Stones roll and scrape over the front end of the box that carries a dredging nozzle. Three short fins on its roof should take that wear before the roof plate does.

They stand on the centre line and 220 mm to either side of it. The roof is flat and falls 7.6° toward the front. Measured back from its front edge, the first 400 mm are free; behind that stand the cylinder lugs. Nothing lies above.

When the boom sweeps sideways against a rock it pushes with 200 kN, and the fin that meets the rock takes this alone. Make them so that stones coming from behind slide up and over. Three a year, and the yard should be able to replace one during a refit.

A fin's worst case is 200 kN from the side at its top, since the fins stand one behind another across the sweep. I keep it low and long for that: 50 mm high at most and 250 mm at the foot. In 20 mm plate the foot would see 10 kN m on 16.7 cm³, 600 MPa, far over the 345 MPa at which S355 yields. So the fin is made of 40 mm plate: that gives 66.7 cm³ and 150 MPa, which leaves a margin for a rock that bears on less than the whole length.

The top edge rises from 25 mm at the rear to 50 mm near the front. With an upright rear end, this step of 25 mm would catch a stone from behind, so that end is a ramp that climbs to the top edge over 75 mm. It starts from a toe 5 mm high, because a feather edge would burn away under the torch, and the weld covers this toe. The front end slopes back over 20 mm and leaves no upright corner to catch. The foot is cut to the roof's slope and stops 10 mm short of the front edge, clear of the seam there.

It is flame-cut from plate and welded down along both sides and across the rear end. When it is worn, the yard grinds it off and welds on another.

CAD program (CadQuery, mm):

```python
"""Roof fin, drawn from the side where it stands on the machine.

x (called u below) runs forward from the axis that the boom slews about, and the roof's front edge lies at x = 9580; y is up, and z runs through the fin's thickness.
"""

import math
import cadquery as cq

EDGE_BREAK = 0.5  # ground onto the cut edges that stand free, before blasting
FRONT_T = 25
FRONT_REAR, FRONT_NOSE = (7810, 606, 1126), (9580, 390, 890)  # u, half width, top
FIN_US = (9320, 9570)
FIN_H, FIN_T = 50, 40
FIN_RAMP, FIN_TOE = 75, 5  # the rear ramp's length, and the height that it starts from, which the end weld covers


def between(a, b, x):
    """The height at x of the line through a and b."""
    return a[1] + (b[1] - a[1]) * (x - a[0]) / (b[0] - a[0])


def front_top(u):
    return between(FRONT_REAR[::2], FRONT_NOSE[::2], u)


def on_roof(u, rise=0):
    return u, front_top(u) + FRONT_T * math.hypot(1, (FRONT_REAR[2] - FRONT_NOSE[2]) / (FRONT_NOSE[0] - FRONT_REAR[0])) + rise


rear, front = FIN_US

result = (
    cq.Workplane("XY")
    .polyline([on_roof(rear), on_roof(front), on_roof(front - 20, FIN_H), on_roof(rear + FIN_RAMP, FIN_H / 2), on_roof(rear, FIN_TOE)])
    .close()
    .extrude(FIN_T)
    .faces("|Z")
    .edges()
    .chamfer(EDGE_BREAK)
)
```
